This shaft takes a belt pulley's torque into the wave generator of a robot's shoulder reducer. Positions run along the axis from the inner face of the main shaft bearing, positive toward the pulley.

| Neighbour | From, mm | To, mm |
|---|---|---|
| Bearing 12 × 28 × 8 | 0 | 8 |
| Spacer ring, 12 bore | 8 | 10 |
| Pulley, 12 H7, 4 mm key | 10 | 21 |
| Seal lip for a 15 mm shaft | −5.25 | −0.25 |
| Wave generator hub, 12 bore, 4 mm key | −20.75 | −6 |
| Pilot bearing 10 × 22 × 6 | −40.25 | −34.25 |

- Torque is 3.85 N·m at peak, speed 5000 rpm, belt pull 173 N.
- The wave generator pushes both ways along the axis and must stay put.
- The pulley must come off in service without a puller.
- One side runs in grease, the other must stay dry.
- Yearly need: 400.

Torque is small: at a keyway the 12 mm shaft keeps about 9.5 mm, and 16 × 3850 / (π × 9.5³) = 23 MPa. Plain C45 does, and it can be hardened where the seal rubs.

The 15 mm collar, 6 mm long, does three jobs. It is the seal's hardened and ground track, the stop for the bearing, and the stop for the wave generator, which a circlip in an 11.5 mm groove holds from the other side.

Bearing seats are ground 0.005 mm over size. The pulley's seat is 0.02 mm under 12 mm, so the pulley slides off by hand. The shaft ends 0.3 mm inside the pulley's face, so an M4 screw in its end, with a 16 mm washer that spans the pulley's bore, clamps pulley, spacer and bearing against the collar. The pulley's keyway runs out through that end, while the wave generator's is closed. Between the wave generator and the pilot seat the shaft is relieved to 11.8 mm.

The model, in OpenSCAD:

```openscad
/* J2 (shoulder) input shaft. z points toward the pulley; the brief's datum, the main shaft bearing's inner face, lies at z = 19.75. */

$fn = 96;
eps = 0.01;

pitch = 0.7;  // M4
keyway = [4, 2.5];  // DIN 6885: width, depth in shaft

cup_width = 14;
cup_length = 28;
cup_boss = 3;
clamp_t = 5;

// 6001-ZZ
d = 12;
input_width = 8;
// 6900-ZZ
pilot_bore = 10;
pilot_width = 6;
pilot_ring = 13.8;

// DIN 471; the groove is 0.1 wider than the ring
groove = 11.5;
clip_t = 1;

seal_shaft = 15;
seal_width = 5;
flange_t = 5;
bond = 0.02;
k5 = 0.005;
rebate = 0.75;
spacer_t = 2;
pulley_face = 11;
screw = 4;
pilot_float = 0.5;
edge = 0.3;

// Where the pieces along the input shaft begin, from the cheek's seat; clamp is the clamp's top, and hub the wave generator's.
clamp = flange_t - cup_length + cup_boss + clamp_t;
hub = flange_t - seal_width - 1;
bearing = flange_t + cup_width + rebate;
collar = bearing - seal_width - 1;
spacer = bearing + input_width;
pulley = spacer + spacer_t;

end = pulley + pulley_face;
top = end - 0.3;
neck = clamp + pilot_float;
nose = hub - 2.5;

// Where a key between two levels begins and ends.
function key_ends(low, high) = [low + 0.5, low + 0.5 + floor((high - low - 1) / 2) * 2];

cam_key = key_ends(hub, collar);
pulley_key = key_ends(pulley, end);

// The line (r, z) along steps [d, z0, z1] that follow each other upward, with its standing corners chamfered.
function stepped(steps) = [
    for (k = [0 : len(steps) - 1])
        let (
            r = steps[k][0] / 2, z0 = steps[k][1], z1 = steps[k][2],
            low = k == 0 || 2 * r - steps[k - 1][0] > 3 * edge,
            high = k == len(steps) - 1 || 2 * r - steps[k + 1][0] > 3 * edge
        )
        each concat(
            low ? [[r - edge, z0], [r, z0 + edge]] : [[r, z0]],
            high ? [[r, z1 - edge], [r - edge, z1]] : [[r, z1]]
        )
];

module turned(steps) {
    rotate_extrude()
        polygon(concat(stepped(steps), [[0, steps[len(steps) - 1][2]], [0, steps[0][1]]]));
}

// A blind tapped hole, downward from z = 0.
module tapped(size, thread) {
    depth = thread + 3 * pitch;
    translate([0, 0, -thread])
        cylinder(d = size, h = thread + eps);
    translate([0, 0, -depth])
        cylinder(d = size - pitch, h = depth + eps);
}

module circlip_groove(z0, z1) {
    translate([0, 0, z0])
        linear_extrude(z1 - z0)
            difference() {
                circle(d = d + 1);
                circle(d = groove);
            }
}

// The pocket of a round-ended parallel key on the +x side of the shaft.
module key_shape(z0, z1) {
    width = keyway[0];
    translate([d / 2 - keyway[1], 0, 0])
        rotate([90, 0, 90])
            linear_extrude(width)
                hull()
                    for (z = [z0 + width / 2, z1 - width / 2])
                        translate([0, z])
                            circle(d = width);
}

difference() {
    turned([
        [pilot_bore + k5, neck - pilot_width, neck],
        [min(pilot_ring, d) - 0.2, neck, nose],
        [d + k5, nose, collar],
        [seal_shaft, collar, bearing],
        [d + k5, bearing, spacer],
        [d - bond, spacer, top]
    ]);

    // end screw
    translate([0, 0, top])
        tapped(screw, 2 * screw + 2);

    circlip_groove(hub - clip_t - 0.1, hub);
    key_shape(cam_key[0], cam_key[1]);
    key_shape(pulley_key[0], pulley_key[1] + d / 2);
}
```
